Needed: 300 a year of the piece that holds a motor's front bearing and closes its shell. Mass matters. Datum is the joint with the mounting flange; heights run toward the motor, and 270 degrees is down.

- Flange: 60 mm bore, 5 mm deep, with a 40 mm lip seal at its floor that must not back out. Four M5 screws come through on radius 36.5 mm, at 45 degrees and every 90, standing 9 mm proud.
- Bearing: 25 × 52 × 15 mm, from -2 to 13 mm, held both ways. Load 290 N radial, 90 N toward the flange.
- Shell: 82 mm bore, 88.9 mm outside, its end at 10 mm.
- Four M4 tie rods on radius 50.8 mm, at 45 degrees and every 90.
- Water that passes the seal must drain at 270 degrees, by way of a 5 mm wide channel in the flange, its round end centred on radius 36.5 mm.
- Up to 80 °C.

Aluminium 6061 keeps the mass near 0.3 kg. Bearing seat and 81.95 mm shell spigot are turned in one chucking, so the shell is true to the bearing.

Warmed by 60 °C, the seat grows about 0.036 mm more than the steel ring. A press fit would loosen, so the seat is 52.03 mm and the ring is bonded. A shoulder takes the 90 N; a circlip groove at 13 mm holds the other way. A 64 mm hub carries the seat to 18.5 mm and leaves 4.5 mm of wall at that groove.

The pilot is 4.7 mm long in the 5 mm bore, so the outer faces meet first. Its end closes in to 36 mm and backs the 40 mm seal.

For the drain, a 5 mm slot crosses the pilot. A 4 mm hole from the joint face then meets a drilled port, tapped M5, in the rim. Tie rods and flange screws thread straight into the 10 mm plate.

CAD program (build123d, mm):

```python
"""Front bell."""

import math
from build123d import *

TAP_DRILL = {3: 2.5, 4: 3.3, 5: 4.2, 6.35: 5.1, 16: 14.5}
EDGE = 0.5  # usual chamfer
PORT = 5
PORT_TAP = 7.5
PILOT_D, PILOT_H, BACKING_BORE, BACKING_T = 60, 5, 36, 1.5
FLANGE_SCREW_R = 36.5
BELL_D, BELL_T = 114, 10
SPIGOT_H = 4
HUB_D, HUB_H, BEARING_SINK = 64, 18.5, 2  # front bearing hub
VENT_R, VENT_D, WEEP_W, WEEP_DEPTH = 36.5, 4, 5, 3.2  # drain behind the lip seal, at 270 degrees, which is down
ROD_D = 4
ROD_R = 50.8
FRONT_OD = 52
FRONT_W = 15
FRONT_SEAT = FRONT_OD + 0.03  # the ring is bonded, so that it can't creep when the bell is warm
STACK_D = 82
BELL_GROOVE = (55, FRONT_W - BEARING_SINK, 2.15)


def radial(r, angle, *z):
    return (r * math.cos(math.radians(angle)), r * math.sin(math.radians(angle)), *z)


def circle(r, count, start=45):
    return [radial(r, start + 360 * i / count) for i in range(count)]


RODS = circle(ROD_R, 4)
FLANGE_SCREWS = circle(FLANGE_SCREW_R, 4)
UP = (Align.CENTER, Align.CENTER, Align.MIN)


def boss(d, low, high, mode=Mode.ADD):
    with Locations((0, 0, low)):
        Cylinder(d / 2, high - low, align=UP, mode=mode)


def bore(d, low, high):
    boss(d, low, high, Mode.SUBTRACT)


def recess(root, low, width):
    bore(root, low, low + width)


def rims(piece, *places):
    """The round edges at these (diameter, height)."""
    return [e for e in piece.edges().filter_by(GeomType.CIRCLE) for d, z in places
            if abs(2 * e.radius - d) < 1e-4 and (e.arc_center - Vector(0, 0, z)).length < 1e-4]


def side(r, angle, z):
    """Plane on a round wall: x along the wall, y up, z outward."""
    return Plane(radial(r, angle, z), x_dir=radial(1, angle + 90, 0), z_dir=radial(1, angle, 0))


pilot, spigot = PILOT_D - 0.05, STACK_D - 0.05
low, top = 0.3 - PILOT_H, BELL_T + SPIGOT_H
with BuildPart() as bell:
    boss(pilot, low, 0)
    boss(BELL_D, 0, BELL_T)
    boss(spigot, BELL_T, top)
    boss(HUB_D, top, HUB_H)
    Hole(BACKING_BORE / 2)  # keeps the lip seal in the flange
    bore(FRONT_OD - 6, low + BACKING_T, HUB_H)
    bore(FRONT_SEAT, -BEARING_SINK, HUB_H)
    recess(*BELL_GROOVE)
    chamfer(rims(bell, (pilot, low), (BELL_D, 0), (BELL_D, BELL_T), (spigot, top), (HUB_D, HUB_H), (FRONT_SEAT, HUB_H)), EDGE)
    with Locations(RODS):
        Hole(ROD_D / 2)
    with Locations(FLANGE_SCREWS):
        Hole(5 / 2)
    with Locations(side(BELL_D / 2, 270, BELL_T / 2)):  # drain port
        Hole(PORT / 2, PORT_TAP)
        Hole(TAP_DRILL[PORT] / 2, BELL_D / 2 - VENT_R + VENT_D)
    with Locations((0, -VENT_R)):
        bore(VENT_D, 0, BELL_T / 2)
    with Locations((0, 0, low)):
        Box(WEEP_W, VENT_R, WEEP_DEPTH, align=(Align.CENTER, Align.MAX, Align.MIN), mode=Mode.SUBTRACT)

result = bell.part
```
